- Carries the mains isolator and a warning sign on the pillar of a lift assist.
- Pillar: two vertical round legs, 48.3 mm diameter, 200 mm between centres. The plate lies against their outer faces.
- Datum: midway between the legs, 1392 mm above the floor; x across, y up.
- Isolator: 68 × 124 mm, centred at (26, -102), two M4 × 8 screws 100 mm apart vertically, through a 4 mm back. Two cable glands stand 20 mm below its case.
- Sign: 140 × 205 mm, flat, above the isolator.
- An earth wire runs from the isolator to an M4 ring lug behind the plate, beside the isolator.
- Loads: the switch being worked, and knocks from passing people. Indoors, dry.
- 200 a year.

This is a flat panel that must stay put when someone hits the isolator, so I weld it to the legs. Laser-cut S235 does that and takes the pillar's paint.

- 200 mm wide: each side edge lies on the line where the plate touches a leg, ready for the weld.
- 385 mm tall: the sign, a 21.5 mm gap, the isolator and its glands fit one above the other, with 8.5 mm left below the glands.
- 4 mm thick: the isolator's M4 × 8 screws pass its 4 mm back and fill a tapped hole through the plate, so no nuts are needed behind.
- An 8 mm hole behind the isolator takes the earth wire through; its M4 thread is 50 mm to the side, clear of the case.
- Corners have a 6 mm radius, since hands reach here. The cut edges have a 0.4 mm chamfer for the same reason, round the outline and the 8 mm hole, on both faces, cut before painting: the laser alone would leave them sharp. Along the legs it opens a gap of less than 0.01 mm behind the plate, which doesn't trouble the weld.

The model, in CadQuery:

```python
"""Switch plate."""

import cadquery as cq

LEG_PITCH = 200
SWITCH_PLATE = (LEG_PITCH, 385, 4)
PILLAR_EARTH_AT, EARTH_HOLE = (-24, -102), 8  # behind the switch plate
ISOLATOR_AT = (26, -102)
ISOLATOR_SCREW_PITCH = 100
EDGE_BREAK = 0.4  # on cut edges that a hand meets, before the coat

plate = (
    cq.Workplane("XY")
    .box(*SWITCH_PLATE, centered=(True, True, False))
    .edges("|Z")
    .fillet(6)
    .faces(">Z")
    .workplane(origin=(*ISOLATOR_AT, 0))
    .hole(EARTH_HOLE)
    .faces("|Z")
    .edges()
    .chamfer(EDGE_BREAK)
)

# The M4 holes come after the chamfer, so that their threads keep the plate's whole thickness
plate = (
    plate.faces(">Z")
    .workplane(origin=(*ISOLATOR_AT, 0))
    .rarray(1, ISOLATOR_SCREW_PITCH, 1, 2)
    .hole(4)
    .faces(">Z")
    .workplane(origin=(*PILLAR_EARTH_AT, 0))
    .hole(4)
)

result = plate
```
